The mouth of a telescopic boom tube needs backing where the inner tube bears on it. The tube is 6 mm thick, and the bearing pads sit on its two chamfered lower corners, held by spigots in through-holes.

Datum: the centre of the floor's underside at the mouth.

- The floor is flat to 31 mm each side, then rises at 45° to the walls at 59 mm. The bends have a 14 mm outside radius.
- The tube is welded from two halves, with a seam along the middle of the floor.
- Spigot holes of 14 mm lie mid-chamfer, 16, 42 and 68 mm back; cover them against dirt.
- 20 mm side plates stand on the walls from 2 to 80 mm back, with their lower edges 32 mm up.
- Each pad presses outward with about 20 kN.
- The next tube's mouth stands 85 mm back when closed.
- 40 a year, for outdoor use.

The pads push the two chamfers outward, and three holes weaken each chamfer just there. A strap round the underside, from one side plate to the other, ties both corners together and closes the holes in the same piece.

It is 6 mm S355, which doubles the wall under the front of the pads. Two 45° folds follow the tube. Their inside radius is 12 mm, tighter than the tube's 14 mm outside bend, so the flats seat and the corners do not hold the strap off. The floor's seam is ground flush under the strap first, or its bead would. The ends run 4 to 8 mm past the tube's walls to meet the lower edges of the side plates, where they can be welded.

The strap is 78 mm long. It covers the last hole, which ends 75 mm back, and clears the next mouth by 5 mm. It is laser cut, folded, tumbled and painted after welding.

CAD program (OpenSCAD, mm):

```openscad
// First band. x runs back and z up from the boom's pivot; the brief's datum is at x = -1125, y = 0, z = 100.

$fn = 96;

// First section
front = -1125;
bottom = 100;
half = 59;
chamfer = 28;

COLLAR_L = 80;
COLLAR_UP = 4;
BAND_T = 6;
BEND_R = 12;  // inside of the folds

flat = half - chamfer;
rise = chamfer + COLLAR_UP;
lean = BAND_T * sqrt(0.5);
corner = [flat + BAND_T * tan(22.5), bottom - BAND_T];
end = [flat + rise + lean, bottom + rise - lean];

function arc(centre, r, from, to, steps = $fn / 8) =
    [for (k = [0 : steps])
        let (a = from + (to - from) * k / steps)
        centre + r * [cos(a), sin(a)]];

// The section of a folded sheet, with a 45 degree fold on each side.
module folded(corner, end, t, r) {
    centre = corner + (r + t) * [-tan(22.5), 1];
    side = concat(
        arc(centre, r + t, -90, -45),
        [end, end + t * [-sqrt(0.5), sqrt(0.5)]],
        arc(centre, r, -45, -90)
    );
    polygon(concat(
        side,
        [for (k = [len(side) - 1 : -1 : 0]) [-side[k][0], side[k][1]]]
    ));
}

translate([front + 2, 0, 0])
    rotate([90, 0, 90])
        linear_extrude(COLLAR_L - 2)
            folded(corner, end, BAND_T, BEND_R);
```
